The motor's power receptacle stands on a pad above an open connector box. Please design the pad; 20,000 a year, in coolant splash.

Datum: the receptacle's axis and the box's top face.
- The receptacle has a 34.6 mm square flange with four M3 screws on a 27 mm square, and a gasket with a 26 mm opening. Its seat is 8.5 mm above the box.
- The box has M3 threads under the same four places. It is about 47 mm wide and begins 17.5 mm in front of the axis. Another plate begins 20 mm behind the axis.
- A gasket covers the box between 21 mm left and right. It is 1 mm thick and lies in a recess 0.8 mm deep. Outside it, two bare metal ledges reach the box's edges.

A plug 15.9 × 14 mm and four leads pass through. The pad must be earthed through the box and close it completely.

It is two shapes in one casting: a wide, thin lid for the box and a small tower for the receptacle.

The lid is 46.6 × 37.2 mm and 1.52 mm thick. It overlaps each bare ledge by 1.5 mm or more. There it seats metal on metal, which both earths the pad and stops the gasket from being crushed. Its underside is kept free of paint for that reason.

The tower is 35.6 × 34.9 mm at its foot and leans in by 1°, so its top still carries the whole 34.6 mm flange. A 28 mm window passes the plug easily. Its corners curve round the screws to leave metal there. The four 3.4 mm holes run right through, so one set of long screws holds receptacle, pad and gasket.

Die casting in A380 gives all this to size. The die parts at the foot; window and holes widen downward, so one core forms them.

The model, in CadQuery:

```python
"""Connector pad. The tower under the power receptacle."""

import cadquery as cq

DRAFT = 1
CORE_DRAFT = 2
CLEARANCE = {3: 3.4, 4: 4.5, 6: 6.6}
BOX_Z0 = 65.5
BOX_TOP = 72
TOWER_W, TOWER_TOP, POWER_Z = 35.6, 80.5, 83
PLATE_W = 46
PLATE_L = 25
PLATE_T = 1.52
PLATE_Z = 115.5
POWER_SCREWS = 27


def rounded(width, length, radius):
    """A rectangle with rounded corners."""
    return cq.Sketch().rect(width, length).vertices().fillet(radius)


def pad_window():
    """The pad's window over the connector box, kept clear of the four screws."""
    return (
        cq.Sketch()
        .rect(28, 28)
        .rarray(POWER_SCREWS, POWER_SCREWS, 2, 2)
        .circle(4.4, mode="s")
        .reset()
        .clean()
        .vertices()
        .fillet(1.5)
    )


PAD_H, PAD_END = TOWER_TOP - BOX_TOP, PLATE_Z - PLATE_L / 2 - 0.3

# its foot is the lid of the box, which can thus be cored out from above
foot = (
    cq.Workplane("XY", origin=(0, POWER_Z - (BOX_Z0 + PAD_END) / 2, 0))
    .placeSketch(rounded(PLATE_W + 0.6, PAD_END - BOX_Z0, 1))
    .extrude(PLATE_T, taper=CORE_DRAFT)
)
tower = (
    cq.Workplane("XY", origin=(0, 0, PLATE_T))
    .placeSketch(rounded(TOWER_W, 2 * (POWER_Z - BOX_Z0) - 0.1, 1))
    .extrude(PAD_H - PLATE_T, taper=DRAFT)
)
window = cq.Workplane("XY").placeSketch(pad_window()).extrude(PAD_H, taper=3)

screw_hole = cq.Solid.makeCone(CLEARANCE[3] / 2 + 0.35, CLEARANCE[3] / 2, PAD_H)
screw_holes = (
    cq.Workplane("XY")
    .rarray(POWER_SCREWS, POWER_SCREWS, 2, 2)
    .eachpoint(lambda loc: screw_hole.moved(loc), True)
)

result = foot.union(tower).cut(window).cut(screw_holes)
```
